Condensate collects on the floor of an outdoor breaker's beam, and must not run through the cable hole into the control cabinet below. The hole measures 41 mm in a 10 mm steel floor; a nylon bush, 40.1 mm outside, stands upright in its centre and ends 20 mm above the floor, and just above it four cables bend away. Whatever surrounds the hole carries no load, but has to stay watertight at its foot, and is needed 300 times a year.

To keep standing water out of a round hole I only need a dam round it. A piece of 48.3 x 3.2 mm steel tube does that, sawn to 20 mm, with no other machining.

Its bore is 48.3 - 6.4 = 41.9 mm. That clears the bush by 0.9 mm all round and leaves the 41 mm hole fully open. S235 takes a seal weld to the steel floor, which runs round the outside of the foot, and the ring is then galvanised together with the beam.

The ring ends level with the bush. Much taller, and its sawn edge would stand beside the cables where they bend; any lower, and it would hold back less water.

The part in OpenSCAD (millimetres):

```openscad
// Loom upstand.

$fn = 192;

UPSTAND_H = 20;
LOOM_UPSTAND = [48.3, 3.2];

eps = 0.01;

module ring(bore, outside, start, end) {
    translate([0, 0, start])
        difference() {
            cylinder(d = outside, h = end - start);
            translate([0, 0, -eps])
                cylinder(d = bore, h = end - start + 2 * eps);
        }
}

outside = LOOM_UPSTAND[0];
wall = LOOM_UPSTAND[1];

ring(outside - 2 * wall, outside, 0, UPSTAND_H);
```
